- Lower half of a driven segment in a walking robot: it carries the leg axle, the motor and both trunk joints.
- Datum: line shaft axis, midway between joint centres at x = ±37.5; y left, z up, mm.
- Axle: along y at x = 16.5, z = -11. Bushes of 7 mm, with 11 mm flanges at y = ±24 to ±25; worm wheel 16.1 across, 6 wide, in the middle.
- Joints: 8 mm necks; 10.6 mm flanges, 8.6 across flats, flush with x = ±24.8.
- Joint springs: upright 3 mm beads at (±24.4, ±9.6), z = -11 to 5.
- Slip clutch: on the axle left of the wheel. Its dog is 10 mm across, y = 3.1 to 7.1; the spring and clip behind it are 9 mm at most and end at y = 18.8.
- Axle covers: they lie over the axle at z = -7.4 right of the wheel and z = -5.4 left of it, and keep falling grit off.
- Timing pin: 2 mm, pushed up into the axle at y = -15 during assembly, 22.5 degrees off vertical toward either joint.
- Motor plate: 13 wide, x = 1 to 5, foot at z = -9.4, M2 threads at y = ±4.5. The line shaft sets its place.
- Motor board: underside at z = 1.2, 2.5 mm tapping screws at (-19.2, -23) and (4, -23.6). Cable ties 2.5 wide hold its wires at (9.4, -18.4) and (-13.5, -18.4).
- Cover: 5.8 mm pegs at (-16, ±10.6), (6, ±10.6), down to z = -6.6, each held by a 2.5 mm tapping screw from below.
- Stops needed between neighbouring trays: droop 24 degrees, roll 14.
- Legs slip at 0.1 N m. Dry grit falls in from above.
- Yearly need: 20.

Axle, joints and shaft enter from above, so their seats are half-round and open upward. The tray is printed in ASA on its gear case, with supports under the floor.

The floor is 1.6 mm thick. The case hangs to z = -21 and leaves 1.2 mm or more under the wheel's pocket and its drain. Raised curbs keep what lies on the floor away from the axle, and three 2.5 mm holes let grit out.

The motor plate's pocket is 0.2 mm wider on every side, and its screw holes are 2.4 mm. The plate can therefore settle to the line shaft before it is screwed down.

A keel at the rear reaches under the joint, between two jaws on the tray behind. Its 8 mm nose ends 18 mm below the shaft, and the jaws stand 16.5 mm apart: flank meets jaw at 14 degrees of roll. The nose meets the jaws' root when the trunk droops by 24.

Keyholes hold the spring beads. Two slanted holes of 2.2 mm lead up to the axle.

The part in FreeCAD (millimetres):

```python
"""Motor tray."""

import math
import FreeCAD as App
import Part
from FreeCAD import Vector

PITCH = 75
SIDES = (-1, 1)  # right, left
PITCH_STOP, ROLL_STOP = 24, 14
HALF_WIDTH = 29
DECK = 13
WALL = 1.8
NOTCH_X = -24.5
EAR_X = -36
STEP_X, NOSE_Y = 27, 25.5
MOTOR_WINDOW = (-23.5, 1.2, -6.2, 6.2)  # x from, x to, y from, y to
FIT, LEAD_IN = 0.2, 0.5  # play in a printed seat, and the chamfer of its mouth
AXLE_X, AXLE_Z = 16.5, -11
SKIRT, FLOOR_T = AXLE_Z, 1.6
FLOOR = SKIRT + FLOOR_T
BULKHEAD_IN, BOSS_X, BOSS_Y, BULKHEAD_Y = 24.8, 28, 6.6, 16.5  # the bulkheads end at STEP_X, their bosses at BOSS_X; they part on the line shaft's axis
RIB_T, DRAINS, DRAIN_D = 1.6, [(-8, 0), (3, -17), (3, 17)], 2.5
DUCT_D, DUCT_Z, TROUGH_DRAIN_Y = 2.2, -18.7, 14  # the duct drains the gear case to both flanks, clear of the ground
MOTOR_X, ROOM_Y, ROOM_WALL, POST_TOP = 1, 8, 1.2, 5
PLATE_T = 1.52
PLATE_Y = 7.2
PILLARS = [(x, side * 10.6) for x in (-16, 6) for side in SIDES]
BOSS_D = 5.8
PILOT_D = 2
HEAD_ROOM_D = 5.4
PAD_D, PAD_RIM, PAD_TOP, SCREW_SEAT = 8.2, -5.4, -6.6, -8.6
SOCKET_ROOM, TRAY_HOLE_D = 0.6, 3.1  # play of a pillar along the slot and in the two wide sockets; the screws' holes, ISO 273 coarse
CASE_X, CASE_FLAT, CASE_Z, CHEEK_Z, CHEEK_Y = 6, 6, -21, -17.5, 25
WORM_MODULE = 0.8
WHEEL_TEETH = 18
HELIX = 6
WORM_LEAD = math.pi * WORM_MODULE / math.cos(math.radians(HELIX))
WHEEL_D = WHEEL_TEETH * WORM_LEAD / math.pi
WHEEL_W = 6
WHEEL_ROOM = 4.5
TOOTH_LAG, SHAFT_LEAD = 2, 90  # each pair of legs lags by two teeth of the wheel and the coupling's quarter turn: 45 degrees, two waves on the trunk
LEG_LAG = (TOOTH_LAG * 360 + SHAFT_LEAD) / WHEEL_TEETH
TIMING_Y = 15
TIMING_GUIDE_D = 2.2
DOG_D = 10
DOG_T = 4
DOG_GAP = 0.1
RIDGE_H = 1
COIL_L = 11
DOG_Z = -WHEEL_W / 2 - DOG_GAP  # along the axle, toward the right
COIL_Z = DOG_Z - DOG_T - COIL_L
GEAR_BUSH = (5, 8, 4)
MOUNT_Y = 6.5
MOUNT_T = GEAR_BUSH[2]
FOOT_SCREW_Y = 4.5
FOOT_HOLE_D = 2.4
AXLE_BUSH = (5, 7, 5, 11, 1)  # bore, outside, length, flange, flange's thickness
AXLE_CLIP = (4, 9, 0.7)
CLIP_PLAY = 0.05
AXLE_GROOVES = [z - CLIP_PLAY / 2 for z in (COIL_Z - AXLE_CLIP[2], WHEEL_W / 2)]  # behind the clutch's spring and the wheel
FLANGE_ROOM_D, FLANGE_ROOM_Y = AXLE_BUSH[3] + 0.6, CHEEK_Y - 2.4
TROUGH = {-1: (AXLE_BUSH[1] + FIT, -7.4), 1: (FLANGE_ROOM_D, PAD_RIM)}  # width, top of the curb
COVER_Y = ROOM_Y - ROOM_WALL
STEM_D = 8
FLANGE_D = 10.6
FLANGE_T = 1
JOINT_FLATS = 8.6
KEEL_R, KEEL_Z, KEEL_ROOT, KEEL_W, KEEL_FOOT_W = 4, -18, -16, 6, 10  # a keel between two jaws under the joint stops roll and droop
JAW_TOP, JAW_REACH, JAW_TIP, JAW_TIP_Z = -12, 3.4, 2, -13.5
JAW_Y = KEEL_R * math.cos(math.radians(ROLL_STOP)) - KEEL_Z * math.sin(math.radians(ROLL_STOP))
SPRING_Y = 9.6
SPRING_Z = (SKIRT, POST_TOP)
SPRING_T = 1.1
BEAD_X, BEAD_D, BEAD_PLAY, POST_R, POST_FLOOR = 24.4, 3, 0.1, 2.8, 1.4  # the spring's ends in the tray's posts
MOTOR_BOARD_Z = 1.2
MOTOR_BOARD_HOLES = [(-19.2, -23), (4, -23.6)]
BOARD_PILOT = 7
TIE_Y, LOW_TIE_Z, HIGH_TIE_Z = 18.4, -5.8, -4.8  # cable ties take the pull off the terminals and plugs
FRONT_TIE = (9.4, -TIE_Y, HIGH_TIE_Z)
REAR_TIE = (-13.5, -TIE_Y, LOW_TIE_Z)
CABLE_TIE_W = 2.5  # strap width
BULKHEADS = [(-BULKHEAD_IN, -STEP_X), (BULKHEAD_IN, STEP_X)]  # inner and outer face of the rear and the front bulkhead
BEADS = [(end * BEAD_X, side * SPRING_Y) for end in (-1, 1) for side in SIDES]  # where the ends of the joint springs stand


def block(x0, x1, y0, y1, z0, z1):
    """A box between limits."""
    return Part.makeBox(abs(x1 - x0), abs(y1 - y0), abs(z1 - z0), Vector(min(x0, x1), min(y0, y1), min(z0, z1)))


def post(x, y, d, z0, z1):
    return Part.makeCylinder(d / 2, z1 - z0, Vector(x, y, z0))


def along_x(y, z, d, x0, x1):
    return Part.makeCylinder(d / 2, abs(x1 - x0), Vector(min(x0, x1), y, z), Vector(1, 0, 0))


def along_y(x, z, d, y0, y1):
    return Part.makeCylinder(d / 2, abs(y1 - y0), Vector(x, min(y0, y1), z), Vector(0, 1, 0))


def prism(points, way):
    """A polygon, extruded."""
    corners = [Vector(*p) for p in points]
    return Part.Face(Part.makePolygon(corners + corners[:1])).extrude(way)


def prism_xz(points, half):
    """A polygon in x and z, extruded by half to either side."""
    return prism([(x, -half, z) for x, z in points], Vector(0, 2 * half, 0))


def posts():
    """What stands up from the tray to hold the springs and the motor plate."""
    solids = []
    for x, y in BEADS:
        end, side = math.copysign(1, x), math.copysign(1, y)
        solids.append(block(x - end * POST_R, end * STEP_X, y - POST_R, y + POST_R, SKIRT - POST_FLOOR, POST_TOP))
        solids.append(block(end * BULKHEAD_IN, end * STEP_X, y, side * BULKHEAD_Y, FLOOR, POST_TOP))
    solids += [block(MOTOR_X - ROOM_WALL, MOTOR_X + PLATE_T + ROOM_WALL, side * MOTOR_WINDOW[3], side * (PLATE_Y + ROOM_WALL), FLOOR, POST_TOP) for side in SIDES]
    return solids


def gussets(inner, y, foot, tip, length):
    """A pair of ribs behind a bulkhead: length long at the height foot, running out at the height tip."""
    corners = [(inner, foot), (inner - math.copysign(length, inner), foot), (inner, tip)]
    return [prism([(x, side * y, z) for x, z in corners], Vector(0, side * RIB_T, 0)) for side in SIDES]


def tie_rail(at):
    """A bridge on the floor, round which a cable tie holds two wires."""
    window, foot = CABLE_TIE_W / 2 + 0.25, FLOOR - at[2]
    rail = block(-window - ROOM_WALL, window + ROOM_WALL, 0.1 - RIB_T, 0.1, foot, 1.5)
    return rail.cut(block(-window, window, -RIB_T, RIB_T, foot, -1.5)).translated(Vector(*at))


def trough(side, grow, end, top):
    """The axle's trough on that side and the room of its bush's flange; grow steps out from their walls."""
    return [
        block(AXLE_X - width / 2 - grow, AXLE_X + width / 2 + grow, side * start, side * end, FLOOR, top)
        for width, start in ((TROUGH[side][0], COVER_Y), (FLANGE_ROOM_D, FLANGE_ROOM_Y - grow))
    ]


def mouth(at, way, width):
    """The lead-in on either side of a seat that lies along way."""
    across = Vector(0, 0, 1).cross(way)
    across.normalize()
    half = [(width / 2 - LEAD_IN, -2 * LEAD_IN), (width / 2 + LEAD_IN, 0), (width / 2 - LEAD_IN, 2 * LEAD_IN)]
    return prism([at + across * u + Vector(0, 0, v) for u, v in half + [(-u, -v) for u, v in half]], way)


def seats():
    """Seats of the bushes and of ball and socket, and room for the clutch. Shell and tray each hold one half; the tray's keys the flanges."""
    cuts = [along_y(AXLE_X, AXLE_Z, AXLE_BUSH[1] + FIT, -HALF_WIDTH - 1, HALF_WIDTH + 1)]
    cuts.append(mouth(Vector(AXLE_X, -HALF_WIDTH, AXLE_Z), Vector(0, 2 * HALF_WIDTH, 0), AXLE_BUSH[1] + FIT))
    cuts += [along_y(AXLE_X, AXLE_Z, FLANGE_ROOM_D, side * FLANGE_ROOM_Y, side * CHEEK_Y) for side in SIDES]
    cuts += [along_y(AXLE_X, AXLE_Z, DOG_D + 1, 0, DOG_T - DOG_Z + 1.5 * RIDGE_H), along_y(AXLE_X, AXLE_Z, AXLE_CLIP[1] + 1, 0, 1 - AXLE_GROOVES[0])]
    for inner, outer in BULKHEADS:
        end = math.copysign(1, outer)
        d, reach, at = STEM_D + FIT, end * BOSS_X, Vector(inner, 0, 0)
        cuts += [along_x(0, 0, d, inner, reach), mouth(at, Vector(reach - inner, 0, 0), d)]
        flange = along_x(0, 0, FLANGE_D + 2 * FIT, inner, inner + end * FLANGE_T)
        cuts.append(flange.common(block(-PITCH, PITCH, -(JOINT_FLATS + FIT) / 2, (JOINT_FLATS + FIT) / 2, SKIRT, DECK)))
        cuts.append(mouth(at, Vector(end * FLANGE_T, 0, 0), JOINT_FLATS + FIT))
    return cuts


def keel():
    """Reaches back under the joint. Its round nose lies on the axis of yaw and its shank is slimmer."""
    foot = prism_xz([(-BULKHEAD_IN, SKIRT), (-BULKHEAD_IN, KEEL_Z), (KEEL_ROOT, SKIRT)], KEEL_FOOT_W / 2)
    return foot.fuse([
        block(-PITCH / 2, -BULKHEAD_IN, -KEEL_W / 2, KEEL_W / 2, KEEL_Z, SKIRT),
        post(-PITCH / 2, 0, 2 * KEEL_R, KEEL_Z, SKIRT),
        block(-STEP_X, POST_R - BEAD_X, -SPRING_Y, SPRING_Y, SKIRT - POST_FLOOR, SKIRT),
    ]).removeSplitter()


def jaws():
    """Take the keel ahead between them: its flanks stop the roll, and its nose, against their root, the droop."""
    back, tip, stop = AXLE_X + CASE_FLAT, PITCH / 2 + JAW_REACH, math.radians(PITCH_STOP)
    outline = [(back, JAW_Y), (tip, JAW_Y), (tip, JAW_Y + JAW_TIP), (STEP_X, BULKHEAD_Y), (back, BULKHEAD_Y)]
    right, left = [prism([(x, side * y, KEEL_Z) for x, y in outline], Vector(0, 0, JAW_TOP - KEEL_Z)) for side in SIDES]
    # the tips pass under the springs
    under = prism_xz([(tip - KEEL_R, JAW_TOP), (tip, JAW_TIP_Z), (tip, JAW_TOP)], BULKHEAD_Y)
    root = prism_xz([(BEAD_X, FLOOR), (back, KEEL_Z)] + [(PITCH / 2 - KEEL_R / math.cos(stop) + z * math.tan(stop), z) for z in (KEEL_Z, FLOOR)], JAW_Y)
    return root.fuse([right.cut(under), left.cut(under)]).removeSplitter()


def slot(x, y, length, width, angle, z0, z1):
    """A slot with round ends, length long overall."""
    r, h = width / 2, (length - width) / 2
    wire = Part.Wire([
        Part.LineSegment(Vector(-h, -r, 0), Vector(h, -r, 0)).toShape(),
        Part.Arc(Vector(h, -r, 0), Vector(h + r, 0, 0), Vector(h, r, 0)).toShape(),
        Part.LineSegment(Vector(h, r, 0), Vector(-h, r, 0)).toShape(),
        Part.Arc(Vector(-h, r, 0), Vector(-h - r, 0, 0), Vector(-h, -r, 0)).toShape(),
    ])
    solid = Part.Face(wire).extrude(Vector(0, 0, z1 - z0))
    solid.Placement = App.Placement(Vector(x, y, z0), App.Rotation(Vector(0, 0, 1), angle))
    return solid


def tray():
    """Floor, gear case and the lower halves of all seats."""
    inset = WALL + FIT
    side_y, nose_y = HALF_WIDTH - inset, NOSE_Y - inset
    part = block(EAR_X, STEP_X - inset, -side_y, side_y, SKIRT, FLOOR)
    part = part.fuse(block(STEP_X - 3, STEP_X, -nose_y, nose_y, SKIRT, FLOOR)).removeSplitter()
    # clear of the front end of the segment behind
    left = [(-STEP_X, BULKHEAD_Y), (NOTCH_X + 2, HALF_WIDTH), (EAR_X, HALF_WIDTH)]
    part = part.cut(prism([(x, y, SKIRT) for x, y in left + [(x, -y) for x, y in left[::-1]]], Vector(0, 0, FLOOR_T)))
    part = part.cut([block(AXLE_X - CASE_FLAT - FIT, STEP_X, side * (CHEEK_Y - FIT), side * HALF_WIDTH, SKIRT, FLOOR) for side in SIDES])

    case = prism_xz([(CASE_X, SKIRT), (AXLE_X - CASE_FLAT, CASE_Z), (AXLE_X + CASE_FLAT, CASE_Z), (STEP_X, SKIRT)], HALF_WIDTH)
    edges = [e for e in case.Edges if e.CenterOfMass.z < CASE_Z + 0.01 and abs(e.CenterOfMass.y) > HALF_WIDTH - 0.01]
    case = case.makeChamfer(CHEEK_Z - CASE_Z, edges)
    part = part.fuse(case).removeSplitter()

    walls = [block(inner, outer, -BULKHEAD_Y, BULKHEAD_Y, FLOOR, 0) for inner, outer in BULKHEADS]
    part = part.fuse(walls + posts()).removeSplitter()
    for inner, outer in BULKHEADS:
        # thickens the bulkhead round the neck of ball or socket
        boss = block(outer, math.copysign(BOSS_X, outer), -BOSS_Y, BOSS_Y, FLOOR, 0)
        part = part.fuse([boss, jaws() if inner > 0 else keel()] + gussets(inner, BULKHEAD_Y - RIB_T, FLOOR, 0, 2.8)).removeSplitter()
        part = part.fuse(gussets(inner, WHEEL_ROOM + FIT, FLOOR, -2, 3.2) if inner > 0 else gussets(inner, ROOM_Y - RIB_T - 0.6, FLOOR, -1, 12)).removeSplitter()
    for side, (width, top) in TROUGH.items():  # curbs carry the covers, and keep what lies on the floor out of the trough
        channel, room = trough(side, ROOM_WALL, CHEEK_Y - FIT, top)
        curb = channel.fuse(room).removeSplitter().cut(trough(side, 0, CHEEK_Y, top))
        part = part.fuse(curb).removeSplitter()
    for x, y in BEADS:  # keyholes for the springs
        part = part.cut([post(x, y, BEAD_D + BEAD_PLAY, *SPRING_Z), block(x, math.copysign(STEP_X, x), y - (SPRING_T + FIT) / 2, y + (SPRING_T + FIT) / 2, *SPRING_Z)])
        r = BEAD_D / 2 + LEAD_IN
        part = part.cut(Part.makeCone(r, 0, r, Vector(x, y, POST_TOP), Vector(0, 0, -1)))

    part = part.cut(seats()).removeSplitter()
    part = part.cut(along_y(AXLE_X, AXLE_Z, WHEEL_D + 2 * WORM_MODULE + 1, -WHEEL_ROOM, WHEEL_ROOM))
    for width, y0, y1 in ((AXLE_BUSH[1] + FIT, -CHEEK_Y, CHEEK_Y), (DOG_D + 1, 0, DOG_T - DOG_Z + 1.5 * RIDGE_H), (AXLE_CLIP[1] + 1, 0, 1 - AXLE_GROOVES[0])):  # the axle goes in from above
        part = part.cut(block(AXLE_X - width / 2, AXLE_X + width / 2, y0, y1, AXLE_Z, POST_TOP))
    part = part.cut([block(AXLE_X - FLANGE_ROOM_D / 2, AXLE_X + FLANGE_ROOM_D / 2, side * FLANGE_ROOM_Y, side * CHEEK_Y, AXLE_Z, FLOOR) for side in SIDES])

    part = part.fuse([post(x, y, PAD_D, FLOOR, PAD_RIM) for x, y in PILLARS]).removeSplitter()
    slotted, *wide, locating = PILLARS
    angle = math.degrees(math.atan2(locating[1] - slotted[1], locating[0] - slotted[0]))
    # sockets for the shell's pillars
    sockets = [post(*locating, BOSS_D + FIT, PAD_TOP, PAD_RIM), slot(*slotted, BOSS_D + SOCKET_ROOM, BOSS_D + FIT, angle, PAD_TOP, PAD_RIM)]
    sockets += [post(x, y, BOSS_D + SOCKET_ROOM, PAD_TOP, PAD_RIM) for x, y in wide]
    part = part.cut(sockets)
    for x, y in PILLARS:
        part = part.cut([post(x, y, TRAY_HOLE_D, SCREW_SEAT, PAD_TOP), post(x, y, HEAD_ROOM_D, CASE_Z, SCREW_SEAT)])
    part = part.cut([post(x, y, DRAIN_D, SKIRT, FLOOR) for x, y in DRAINS])  # what falls through the deck's windows drops out again
    part = part.cut(along_y(AXLE_X, DUCT_Z, DUCT_D, -HALF_WIDTH, HALF_WIDTH))  # through the bottom of the wheel's pocket
    part = part.cut([post(AXLE_X, y, DUCT_D - FIT, DUCT_Z, AXLE_Z) for y in (TROUGH_DRAIN_Y, *[side * (FLANGE_ROOM_Y + CHEEK_Y) / 2 for side in SIDES])])
    lean = math.radians(LEG_LAG / 2)
    for end in SIDES:  # guides for the timing pin, one leaning toward either joint
        part = part.cut(Part.makeCylinder(TIMING_GUIDE_D / 2, DECK, Vector(AXLE_X, -TIMING_Y, AXLE_Z), Vector(-end * math.sin(lean), 0, -math.cos(lean))))
    return part.removeSplitter()


def mount_outline(grow, z):
    """The motor plate's foot with its play."""
    x, half_x, half_y = MOTOR_X + MOUNT_T / 2, MOUNT_T / 2 + FIT + grow, MOUNT_Y + FIT + grow
    corners = [Vector(x + u * half_x, v * half_y, z) for u, v in ((-1, -1), (1, -1), (1, 1), (-1, 1))]
    return Part.makePolygon(corners + corners[:1])


part = tray()
# the motor plate finds its place on the floor by the line shaft, and is then screwed down
part = part.cut(Part.Face(mount_outline(0, FLOOR)).extrude(Vector(0, 0, POST_TOP - FLOOR)))
part = part.cut(Part.makeLoft([mount_outline(0, POST_TOP - LEAD_IN), mount_outline(LEAD_IN, POST_TOP)], True, True))
part = part.cut([post(MOTOR_X + MOUNT_T / 2, side * FOOT_SCREW_Y, FOOT_HOLE_D, SKIRT, FLOOR) for side in SIDES])
part = part.fuse([post(x, y, BOSS_D, FLOOR, MOTOR_BOARD_Z) for x, y in MOTOR_BOARD_HOLES] + [tie_rail(at) for at in (FRONT_TIE, REAR_TIE)]).removeSplitter()
part = part.cut([post(x, y, PILOT_D, MOTOR_BOARD_Z - BOARD_PILOT, MOTOR_BOARD_Z) for x, y in MOTOR_BOARD_HOLES])

result = part.removeSplitter()
Part.show(result)
```
